Two of the eight segments that ring a 1,000 mm round tabletop also hold the ends of its centre rail. Please design that segment; we use 3,000 a year, outdoors and untreated.

Measure from the table centre and the top face.

- The rail's shoulder meets the straight inner edge at 420 mm. Its tenon is 23.9 mm long, 7.8 mm thick and centred 17 mm down. It is 80 mm wide at the shoulder, with corners of 31.4 mm radius. The rail is 28 mm thick and flush with the rim on both faces. A 6 mm hole for a peg runs down through the middle of the tenon's width, 432 mm from the table centre.
- The neighbouring segments meet it at 22.5° mitres. A loose spline, 7.8 mm thick and also centred 17 mm down, enters each mitre by 23.9 mm. Its outer end is an arc of 31.4 mm radius that meets the joint 492.9 mm from the centre.
- The nearest slat lies parallel to the inner edge, 2.35 mm clear of it.

A hand may press down with 300 N at the outer edge.

Teak, because it stays bare in the rain. The segment is mitred on the saw, and the router then cuts the arc, mortise and slots. It is 80 mm wide in the middle and about 45 mm at the mitres, so it comes from a narrow board with the grain along it.

The mortise and both spline slots are 8 mm high at the same level, so one 63 mm disc cutter makes all three. They leave 13 mm of wood above and 7 mm below. The slots stop 7 mm short of the outer edge, which hides the splines.

A 300 N hand at the outer edge acts 80 mm beyond the rail's shoulder. The 24 N·m bends the tenon with about 30 MPa, which teak takes; the thin lip below relies on the glue and needs a load test. A 6 mm peg hole from below locks the tenon and stops 3 mm under the top face. No slat ends here, so there is no groove.

The part in OpenSCAD (millimetres):

```openscad
// Mortised rim segment.

$fn = 96;

TOP_R = 500;
TOP_T = 28;
SEGMENTS = 8;
MITRE = 180 / SEGMENTS;
OPENING = 420; // from the centre to the straight inner edge of a rim segment
RIM_ROUND = 4;
CENTRE_W = 80;
SLAT_T = 20; // of most slats; the slots lie just below the grooves for them in the other segments
FIT = 0.2; // play of a tongue, spline or tenon
GROOVE_W = 6;
LIP = (SLAT_T - GROOVE_W) / 2;
// disc-cut slots for the splines and the centre rail
SLOT_R = 31.5;
SLOT_W = 8;
SLOT_D = 24;
SLOT_WALL = 7; // left between a spline and the rim's edge
SLOT_Z = -LIP - GROOVE_W - SLOT_W / 2;
SLOT_RUN = sqrt(pow(SLOT_R, 2) - pow(SLOT_R - SLOT_D, 2)); // length over which a slot runs out
SLOT_END = TOP_R - SLOT_WALL - SLOT_RUN;
MORTISE_FLAT = CENTRE_W + FIT - 2 * SLOT_RUN;
PEG_D = 6;
TOP_PEG_L = 25;
TOP_PEG_Y = OPENING + SLOT_D / 2;

eps = 0.01;

// A slot along x, with its disc centres `flat` apart.
module slot(flat) {
    hull()
        for (side = [1, -1])
            translate([side * flat / 2, 0, 0])
                cylinder(r = SLOT_R, h = SLOT_W, center = true);
}

// Section of the rim, rounded at its outer edges; the inner end is cut off later.
module rim_section() {
    inner_r = OPENING - 2 * RIM_ROUND;
    offset(r = RIM_ROUND, $fn = 96)
        offset(delta = -RIM_ROUND)
            translate([inner_r, -TOP_T])
                square([TOP_R - inner_r, TOP_T]);
}

// A rim segment along x, with a blind slot for a spline in each mitre.
module rim_blank() {
    difference() {
        rotate([0, 0, 90 - MITRE])
            rotate_extrude(angle = 2 * MITRE, $fn = 720)
                rim_section();

        // straight inner edge
        translate([-TOP_R, 0, -TOP_T - eps])
            cube([2 * TOP_R, OPENING, TOP_T + 2 * eps]);

        for (side = [1, -1])
            rotate([0, 0, side * MITRE])
                translate([side * (SLOT_D - SLOT_R), SLOT_END - SLOT_R, SLOT_Z])
                    rotate([0, 0, 90])
                        slot(2 * SLOT_R);
    }
}

// mortise for the centre rail
module mortise() {
    translate([0, OPENING + SLOT_D - SLOT_R, SLOT_Z])
        slot(MORTISE_FLAT);
}

module peg_hole() {
    translate([0, TOP_PEG_Y, -TOP_T - eps])
        cylinder(d = PEG_D, h = TOP_PEG_L + eps);
}

difference() {
    rim_blank();
    mortise();
    peg_hole();
}
```
